An arm 20 mm wide swings by 32 degrees in a forked beam end, and this pin is its axle. The fork has two cheeks 6.25 mm thick, 35 mm over their outsides, with reamed 10 mm holes; the arm turns on two dry bushes of 10 mm bore, centred 6 mm either side of its middle. The pin goes in from the front, must not turn in the fork or work out, and carries up to 2.8 kN across it. Sand dust is everywhere, and 80 pins are needed a year.

Half the load passes from each bush to its cheek, 8.4 mm further out: 1.4 kN × 8.4 mm bends the pin to about 120 MPa. 42CrMo4 carries that with ample reserve.

If the pin turned in the cheeks, it would wear the beam instead of the bushes. Its first 5.75 mm under the head is therefore 10.03 mm thick and pressed into the front cheek. After a 0.5 mm lead the rest is 9.96 mm, which runs in the bushes and slips through the rear cheek.

A head 15 mm across and 6 mm high stops it at the front. At the back a groove 37.5 mm from the head takes an E-clip, with room for a 2 mm washer and 0.5 mm of play. A 1 mm chamfer at the end leads the pin through the bushes. All of it is turned.

CAD program (build123d, mm):

```python
"""Pivot pin."""

from build123d import *

LEAD_IN = 0.5
PIN_EDGE = 1
CLIP_PLAY = 0.05
BEAM_W = 35
SLOT_W = 22.5
HEAD_D, HEAD_H, HEAD_EDGE = 15, 6, 0.8
PIVOT_D = 10
PIN_PLAY = 0.04
PIN_PRESS = 0.03
PIN_END_PLAY, PIN_LAND = 0.5, 2.5
WASHER = {10: (10.5, 20, 2), 8: (8.4, 16, 1.6)}  # ISO 7089: bore, outside, thickness
CLIP = {10: (8, 16, 1), 8: (6, 12, 0.7)}  # DIN 6799: groove, outside, thickness


def round_bar(d, start, end, plane=Plane.XY, at=(0, 0), mode=Mode.ADD):
    """Adds a cylinder along the plane's normal to the part being built."""
    with BuildSketch(plane.offset(start)) as section:
        with Locations(at):
            Circle(d / 2)
    extrude(section.sketch, amount=end - start, dir=plane.z_dir, mode=mode)


def turned(*points, plane=Plane.XY, mode=Mode.ADD):
    """Revolves an outline of (diameter, length) about the plane's normal."""
    with BuildSketch(Plane(plane.origin, plane.x_dir, -plane.y_dir)) as outline:
        with BuildLine():
            Polyline(*[(d / 2, z) for d, z in points], close=True)
        make_face()
    revolve(outline.sketch, Axis(plane.origin, plane.z_dir), mode=mode)


def groove(outside, root, start, end):
    turned((root, start), (outside, start), (outside, end), (root, end), mode=Mode.SUBTRACT)


def rims(part, z, d):
    """The round edges of that diameter at that height."""
    return [e for e in part.edges().filter_by(GeomType.CIRCLE) if abs(e.arc_center.Z - z) < 1e-4 and abs(2 * e.radius - d) < 1e-4]


def clip_at(d, grip):
    """From under a pin's head to its clip groove."""
    return grip + WASHER[d][2] + PIN_END_PLAY


def pin_length(d, grip):
    return clip_at(d, grip) + CLIP[d][2] + PIN_LAND


def pin_seat_length(grip):
    """The pressed seat under a pin's head is as long as the cheek is thick."""
    return (grip - SLOT_W) / 2


d = PIVOT_D
grip = BEAM_W

root, _, clip = CLIP[d]
with BuildPart() as pin:
    round_bar(HEAD_D, -HEAD_H, 0)
    chamfer(rims(pin, -HEAD_H, HEAD_D), HEAD_EDGE)
    round_bar(d - PIN_PLAY, 0, pin_length(d, grip))
    chamfer(rims(pin, pin_length(d, grip), d - PIN_PLAY), PIN_EDGE)
    turned((0, 0), (d + PIN_PRESS, 0), (d + PIN_PRESS, pin_seat_length(grip) - LEAD_IN), (d - PIN_PLAY, pin_seat_length(grip)), (0, pin_seat_length(grip)))
    groove(HEAD_D, root, clip_at(d, grip), clip_at(d, grip) + clip + CLIP_PLAY)  # DIN 6799

result = pin.part
```
